On the front of a machine panel, this nut holds a toggle switch in place and is the part of the mounting that the operator sees. It runs on the switch's bushing: 15/32-32 thread, 11.9 mm across. Its rear face, the datum, bears on a panel with a 12.7 mm hole.

It is spun on by fingers and finished with pliers or a gripping tool to 2 N m. With the thickest panel, 4 mm of thread is left in front of the datum. Operators' gloves brush past it, so nothing should catch. Indoors, 0 to 65 °C; 250,000 are needed a year.

Fingers start this nut and a gripping tool finishes it, so I make it a round ring with straight teeth and no corners to catch a glove.

It is 15.4 mm across. The 36 teeth are 0.4 mm deep with flat crests about 0.4 mm wide, enough for a tool to bite without sharp points. At 2 N m the tool pushes with 2 / 0.0077 = 260 N in all, shared by the teeth that it grips. Even at the tooth roots the ring overlaps a centred panel hole by 0.95 mm.

The thickness is 2.3 mm. That gives 2.9 turns of thread and stays well inside the 4 mm available.

Straight teeth let a press blank the outline and pierce the hole from C260 brass strip, with no separate knurling. The ring is then tapped and nickel-plated in a barrel.

CAD program (FreeCAD, mm):

```python
"""Knurled nut."""

from math import cos, radians, sin
import FreeCAD as App
import Part
from FreeCAD import Vector

THREAD_D = 11.9
RING_D, RING_H, RING_TEETH, TOOTH_DEPTH = 15.4, 2.3, 36, 0.4


def sind(a):
    return sin(radians(a))


def cosd(a):
    return cos(radians(a))


def teeth(count, root_d, crest_d):
    """The outline of straight teeth with a flat crest."""
    return [Vector(d / 2 * cosd((k + part) * 360 / count), d / 2 * sind((k + part) * 360 / count), 0)
            for k in range(count) for d, part in ((crest_d, -0.15), (crest_d, 0.15), (root_d, 0.5))]


KNURL = teeth(RING_TEETH, RING_D - 2 * TOOTH_DEPTH, RING_D)

ring = Part.Face(Part.makePolygon(KNURL + KNURL[:1])).extrude(Vector(0, 0, RING_H))
result = ring.cut(Part.makeCylinder(THREAD_D / 2, RING_H))
Part.show(result)
```
